This deck ties together the tops of four posts in a delivery robot and carries the 3 kg head and the upper ends of the body shells. From the middle of the plan (x right, y rear), M6 post threads are at (±192, −85) and (±192, 120). M4 screws come from above: shells at (±162, −140) and (±183, −40), on lugs 16 mm wide that reach in from outside; screen bridge at (±110, −147) and (±110, 102); camera at (±10, −202). The rear cover takes M4 screws from behind at x ±138, 17 mm above the deck, against y 197. Two door latches hang below on M3 screws at (±55.5, −166.7) and (±19.5, −184.2), and need 3 mm of setting along a line 26° off y. Cables rise at (±85, 146) through 50 × 22 mm. The shells leave an oval 440 × 490 mm. 1,500 a year.

A flat plate with many holes suits laser cutting, and 3 mm 5052 aluminium also bends without cracking. The outline is an oval about 424 × 488 mm, clear of the shells all round.

The rear cover needs upright faces, so two tabs, 18 mm wide, are bent up out of the plate, with notches beside them to free the bends.

Three millimetres of aluminium would give M4 only about four turns of thread. The twelve M4 points therefore get holes for self-clinching steel nuts. The posts have their own threads and need only 6.6 mm holes.

The latches hang in slots 3.4 × 6.4 mm, turned 26°, which gives the 3 mm of setting. Where the shells' lugs come in, the rim is cut away 21 mm wide, so their thicker roots don't foul it. The cable openings have 8 mm corners for a rubber edge trim. The deck is powder-coated black.

The model, in CadQuery:

```python
"""Top deck. x and y start at the middle of the plan; z = 0 is the floor, and the plate lies at z 912 to 915."""

import math
import cadquery as cq

HALF_LENGTH = 250
FRONT_ARC, CORNER_ARC = (290, 26), (170, 62)
WAIST_ARC = (90, 86)
SEAM_HEADING = 89  # at the sides the outline runs 1 degree off y
LUG_W = 16
LUG_FLAT = 6.5
COVER_FIX = (138, 197)
COVER_FIX_Z = 932
SHELL_LUGS = [(162, -140), (183, -40)]
DOOR_Z, BAY_PITCH, BAYS = 349, 283, 2
HINGE_AT = (192, -124)
LATCH_AT = (48, -197)
LATCH_TURN = 26
LATCH_HOLES = [(-20, 24), (20, 24)]
LATCH_SETTING = 3
BRIDGE_ENDS = (-133, 88)
DECK_T = 3
DECK_IN = 6
TOP_DECK_Z = DOOR_Z + BAYS * BAY_PITCH
POST_X = HINGE_AT[0]
POST_Y = (-85, 120)
UPPER_CAMERA_SCREW = (10, -202)
RISER_X = 85
RISER_Y = 142
WAY_R = 8
RISER_WAY, RISER_WAYS = (50, 22), [(RISER_X, RISER_Y + 4), (-RISER_X, RISER_Y + 4)]
CLEAR = {3: 3.4, 4: 4.5, 5: 5.5, 6: 6.6, 8: 9}  # clearance holes
CLINCH = {3: (4.2, 0.9, 6.3, 1.5), 4: (5.4, 0.9, 7.9, 2), 8: (10.5, 1.4, 12.7, 5.5)}  # self-clinching nuts: diameter and length of shank and body
SIDES = (1, -1)


def sin(a):
    return math.sin(math.radians(a))


def cos(a):
    return math.cos(math.radians(a))


def plan_arcs():
    """The front right quarter of the plan: centre, radius and headings of each arc."""
    x, y, start, arcs = 0, -HALF_LENGTH, 0, []
    for r, end in (FRONT_ARC, CORNER_ARC, WAIST_ARC, (None, SEAM_HEADING)):
        r = r or -y / (cos(start) - cos(end))
        cx, cy = x - r * sin(start), y + r * cos(start)
        arcs.append((cx, cy, r, start, end))
        x, y, start = cx + r * sin(end), cy - r * cos(end), end
    return arcs


def plan_points(inset=0):
    """Start, middle and end of every arc round the plan."""
    quarter = []
    for cx, cy, r, start, end in plan_arcs():
        r -= inset
        end = math.degrees(math.acos(cy / r)) if end == SEAM_HEADING else end
        start = start or -end
        quarter.append([(cx + r * sin(a), cy - r * cos(a)) for a in (start, (start + end) / 2, end)])
    right = quarter + [[(x, -y) for x, y in arc[::-1]] for arc in quarter[:0:-1]]
    return right + [[(-x, -y) for x, y in arc] for arc in right]


BRIDGE_SCREWS = [(s * 110, y) for s in SIDES for y in (BRIDGE_ENDS[0] - 14, BRIDGE_ENDS[1] + 14)]
POSTS = [(s * POST_X, y) for y in POST_Y for s in SIDES]
LUG_SCREWS = [(s * x, y) for s in SIDES for x, y in SHELL_LUGS]
UPPER_CAMERA_FIX = [(s * UPPER_CAMERA_SCREW[0], UPPER_CAMERA_SCREW[1]) for s in SIDES]

z = TOP_DECK_Z - DECK_T


def windows(points, size, radius):
    """Cutters for windows with round corners through the plate."""
    return (
        cq.Workplane("XY", origin=(0, 0, z))
        .pushPoints(points)
        .rect(*size)
        .extrude(DECK_T)
        .edges("|Z")
        .fillet(radius)
    )


def tab(x, y, top):
    """An upright tab for the rear cover, bent up from the plate with an inside radius of DECK_T."""
    t = DECK_T
    return (
        cq.Workplane("YZ", origin=(x, 0, 0))
        .moveTo(y - 15, z)
        .lineTo(y - 2 * t, z)
        .tangentArcPoint((2 * t, 2 * t))
        .lineTo(y, top)
        .lineTo(y - t, top)
        .lineTo(y - t, z + 2 * t)
        .tangentArcPoint((-t, -t))
        .lineTo(y - 15, z + t)
        .close()
        .extrude(18 / 2, both=True)
    )


arcs = plan_points(DECK_IN)
outline = cq.Workplane("XY", origin=(0, 0, z)).moveTo(*arcs[0][0])
for _, middle, end in arcs:
    outline = outline.threePointArc(middle, end)
plate = outline.close().extrude(DECK_T)

# two tabs for the rear cover
x, y = COVER_FIX
plate = plate.cut(windows([(s * x, y + 14) for s in SIDES], (28, 56), 2))
for s in SIDES:
    plate = plate.union(tab(s * x, y, COVER_FIX_Z + 8))
plate = plate.cut(
    cq.Workplane("XZ", origin=(0, y - 5, 0))
    .pushPoints([(s * x, COVER_FIX_Z) for s in SIDES])
    .circle(CLINCH[4][0] / 2)
    .extrude(-10)
)

# the ways for the risers
plate = plate.cut(windows(RISER_WAYS, RISER_WAY, WAY_R))

# for the roots of the lugs
plate = plate.cut(
    windows([(x + math.copysign(LUG_FLAT + 41, x), y) for x, y in LUG_SCREWS], (80, LUG_W + 5), 1.5)
)

# each latch is set along its slots to its tongue
for s in SIDES:
    turned = cq.Plane(
        origin=(s * LATCH_AT[0], LATCH_AT[1], z),
        xDir=(cos(s * LATCH_TURN), sin(s * LATCH_TURN), 0),
        normal=(0, 0, 1),
    )
    plate = plate.cut(
        cq.Workplane(turned)
        .pushPoints(LATCH_HOLES)
        .slot2D(CLEAR[3] + LATCH_SETTING, CLEAR[3], 90)
        .extrude(DECK_T)
    )

plate = (
    plate.pushPoints(POSTS)
    .circle(CLEAR[6] / 2)
    .cutBlind(DECK_T)
    .pushPoints([*LUG_SCREWS, *BRIDGE_SCREWS, *UPPER_CAMERA_FIX])
    .circle(CLINCH[4][0] / 2)
    .cutBlind(DECK_T)
)

result = plate
```
